This part joins a rover's wheel to its gearmotor and runs in the wheel bearings. We need 30 a year.

Datum: the bearings' motor-side face, z = 0, with z outward along the axle.

- Two bearings, 25 × 37 × 7, fill z = 0 to 14. Their inner rings are 28.8 mm across outside.
- The motor shaft is 8 mm and ends at z = 11.5. Its key is 3 wide, 5.2 high from the axis, from z = −0.5 to 10.5, at 0°.
- Fixed screw heads reach z = −2.8.
- The wheel disc bears on the outer inner ring at z = 14. Its recess, 25.04 mm across, ends at z = 16. Three M4 screws at 60°, 180° and 300° on a 16.5 mm circle come in through it and reach z = 7.

Peak torque is 8 N m. The wheel brings 200 N, acting at z = −37. The inner rings must end up clamped. Sand is kept out by others.

The hub has to carry the wheel, pass on 8 N m and clamp two inner rings, so it is a flanged sleeve turned from 6061-T6.

The 25 mm barrel carries both bearings. A 28.5 mm flange backs the first ring without touching the seal beyond 28.8. It is 2 mm thick, which leaves 0.8 to the fixed screw heads. The barrel ends at z = 15.8, 0.2 short of the recess floor, so the screws squeeze the rings and not the hub.

The keyway runs right through, so it can be broached. The key bears on 1.2 × 11 mm; 8 N m at 4.6 mm gives 1740 N, or 132 MPa, about half of yield.

On a 16.5 mm circle the M4 threads keep 2.25 mm of metal both to the bore and to the outside. They are 12 deep, more than the screws reach. The keyway lies midway between two of them.

The model, in FreeCAD:

```python
"""Wheel hub."""

import math

import FreeCAD as App
import Part
from FreeCAD import Vector

EDGE = 0.4  # lead-in on shaft ends, bores and shoulders
PITCHES = {4: 0.7}
HUB_BEARING_BORE = 25  # 6805-2RS
HUB_BEARING_WIDTH = 7
BOSS_D = 28.5
PILOT_L = 2
HUB_PCD = 16.5
HUB_FLANGE_T = 2
SHAFT_D = 8
KEY_W = 3
KEY_TOP = 5.2


def polar(r, angle):
    return Vector(r * math.cos(math.radians(angle)), r * math.sin(math.radians(angle)), 0)


def half_section(outside, bore):
    """The face that is revolved about Z."""
    points = [Vector(d / 2, 0, z) for d, z in outside + bore[::-1]]
    return Part.Face(Part.makePolygon(points + points[:1]))


def turned(outside, bore):
    return half_section(outside, bore).revolve(Vector(0, 0, 0), Vector(0, 0, 1), 360)


def ring_of(pcd, count, z=0.0, first=45):
    return [polar(pcd / 2, first + 360 * k / count) + Vector(0, 0, z) for k in range(count)]


def tapped(size, depth):
    """A blind hole is drilled three pitches past its thread."""
    core = size - PITCHES[size]
    end = -depth - 3 * PITCHES[size]
    return turned(
        [(size, 1), (size, -depth), (core, -depth), (core, end)],
        [(0, 1), (0, end - 0.3 * core)],
    )


HUB_END = 2 * HUB_BEARING_WIDTH + PILOT_L - 0.2
KEYWAY_TOP = KEY_TOP + 0.2

hub = turned(
    [
        (BOSS_D - 2 * EDGE, -HUB_FLANGE_T),
        (BOSS_D, -HUB_FLANGE_T + EDGE),
        (BOSS_D, -EDGE),
        (BOSS_D - 2 * EDGE, 0),
        (HUB_BEARING_BORE, 0),
        (HUB_BEARING_BORE, HUB_END - EDGE),
        (HUB_BEARING_BORE - 2 * EDGE, HUB_END),
    ],
    [
        (SHAFT_D + 2 * EDGE, -HUB_FLANGE_T),
        (SHAFT_D, -HUB_FLANGE_T + EDGE),
        (SHAFT_D, HUB_END - EDGE),
        (SHAFT_D + 2 * EDGE, HUB_END),
    ],
)

keyway = Part.makeBox(
    KEYWAY_TOP, KEY_W, HUB_END + HUB_FLANGE_T + 2, Vector(0, -KEY_W / 2, -HUB_FLANGE_T - 1)
)

screw_hole = tapped(4, 12)
holes = [screw_hole.translated(place) for place in ring_of(HUB_PCD, 3, z=HUB_END, first=60)]

result = hub.cut(keyway)
for hole in holes:
    result = result.cut(hole)

Part.show(result)
```
